- A fixed eye behind the lock side of a glazed cabinet door, provided for owners who later add a padlock hasp. No hasp is supplied, so it carries no load as delivered.
- It screws flat to the rear face of a post 50 mm wide. Datum: the post's outer side face, at the height of the eye.
- Two 3.5 mm tapping screws, 20 and 42 mm from the datum.
- The eye is 8 mm across, 78 mm from the datum.
- A glass slot runs down the post's rear face, from 2.5 to 10.5 mm. It must stay open, as the pane slides in from above.
- Indoors and seen through the glass.
- 400 a year.

Everything lies in one plane, so this is a flat blank: 2 mm steel, laser-cut and powder coated, with no bends.

The wide part, 54 mm high, lies on the post and takes both screws in 4 mm holes. It starts 14 mm from the post's outer face, which keeps it 3.5 mm clear of the glass slot. It ends 17 mm past the post's inner edge, where a nose 34 mm high goes on and carries the eye, with 6 mm of steel beyond the hole. The outer corners are rounded by 3 and 4 mm, since hands pass here when the cabinet is restocked.

The two screws lie in line with the eye, so a later pull up or down on it would load them as a couple only 22 mm apart. Whoever adds a hasp has to check that against the hasp's own load.

The part in OpenSCAD (millimetres):

```openscad
/* Hasp tab, drawn at its place in the cabinet: the post's outer side face is x = -402, its rear face y = 50, and the eye's height z = 1321.
   The player stands on the -y side. */

$fn = 96;

BRACKET = 2;
CLEAR = 4;
SIDE = 402;
POST = 50;
HASP_Z = 1321;
HASP_SEATS = [for (u = [20, 42]) [u - SIDE, HASP_Z]];


// A rectangle from its low corner to its high corner, with rounded corners.
module rounded(low, high, radius) {
    hull()
        for (x = [low[0] + radius, high[0] - radius], y = [low[1] + radius, high[1] - radius])
            translate([x, y]) circle(radius);
}


// The plate and its narrower tongue, with a radius of 1 where they meet.
module outline() {
    offset(r = -1) offset(delta = 1) {
        rounded([-388, HASP_Z - 27], [-335, HASP_Z + 27], 3);
        rounded([-355, HASP_Z - 17], [-314, HASP_Z + 17], 4);
    }
}


// Upright, from the post's rear face back; the profile's coordinates are x and z.
translate([0, POST + BRACKET, 0]) rotate([90, 0, 0])
    linear_extrude(BRACKET)
        difference() {
            outline();
            for (p = HASP_SEATS)
                translate(p) circle(d = CLEAR);
            translate([-324, HASP_Z]) circle(d = 8);
        }
```
